- Job: spreads the load of a floor-mounted robot on plain concrete and ties it down.
- Datum: the robot's turning axis, at the top of the plate.
- The robot's base has eight 24 mm holes for M20 screws, at (±280, ±205) and (±164, ±267) mm. Its feet are 35 mm thick there, under 3 mm washers.
- The base covers 630 x 600 mm; its connector box, with the sockets, reaches 505 mm from the axis along x. Floor fixings must stay reachable beside it.
- Loads: robot and payload 1,255 kg; tipping moment 20 kN m in any direction; twist 11 kN m about the axis.
- Floor space: 1.35 m square.
- Needed: 4,000 a year.

Tipping sets the size. A 1,200 mm square plate, 32 mm thick, weighs about 360 kg. With robot and payload it holds down 15.8 kN x 0.6 m = 9.5 kN m, so anchors must supply the rest: about 9 kN in all on the far side. Eight 22 mm holes stand at x = ±545, clear of the connector box.

The pressed edge then carries about 25 kN, 320 mm outside the screws. Over 1,200 x 32 mm that bends the plate at 39 MPa, which S235 takes easily.

The M20 threads go right through. A 65 mm screw leaves 27 mm in the plate, so no nuts are needed underneath.

The outline is flame-cut, since nothing fits against it. The holes are drilled in a jig. Four 6.6 mm holes, hidden under the base, hold the plate while its top edges are chamfered 1 mm.

CAD program (CadQuery, mm):

```python
"""Floor plate. z = 0 is its underside, so the brief's datum lies at z = 32."""

import cadquery as cq

PLATE_SIDE, PLATE_T = 1200, 32
LEAD_IN = 0.5
CLEARANCE = {4: 4.5, 5: 5.5, 6: 6.6, 8: 9, 10: 11, 12: 13.5, 16: 17.5, 20: 24}

BASE_BOLTS = [(i * x, j * y) for x, y in ((280, 205), (164, 267)) for i in (1, -1) for j in (1, -1)]

PLATE_CHAMFER = 1
ANCHOR_D, ANCHORS = 22, [(x, y) for x in (-545, 545) for y in (-520, -175, 175, 520)]

plate = (
    cq.Workplane("XY")
    .rect(PLATE_SIDE, PLATE_SIDE)
    .extrude(PLATE_T)
    .edges("|Z")
    .fillet(10)
    .faces(">Z")
    .edges()
    .chamfer(PLATE_CHAMFER)
)

plate = plate.faces(">Z").workplane().pushPoints(BASE_BOLTS).hole(20)
plate = (
    plate.faces(">Z")
    .workplane()
    .pushPoints(ANCHORS)
    .cskHole(ANCHOR_D, ANCHOR_D + 2 * LEAD_IN, 90)  # the anchors' holes
)
plate = (
    plate.faces(">Z")
    .workplane()
    .polarArray(480 / 2, 45, 360, 4)
    .hole(CLEARANCE[6])  # under the base, to hold the plate for chamfering
)

result = plate
```
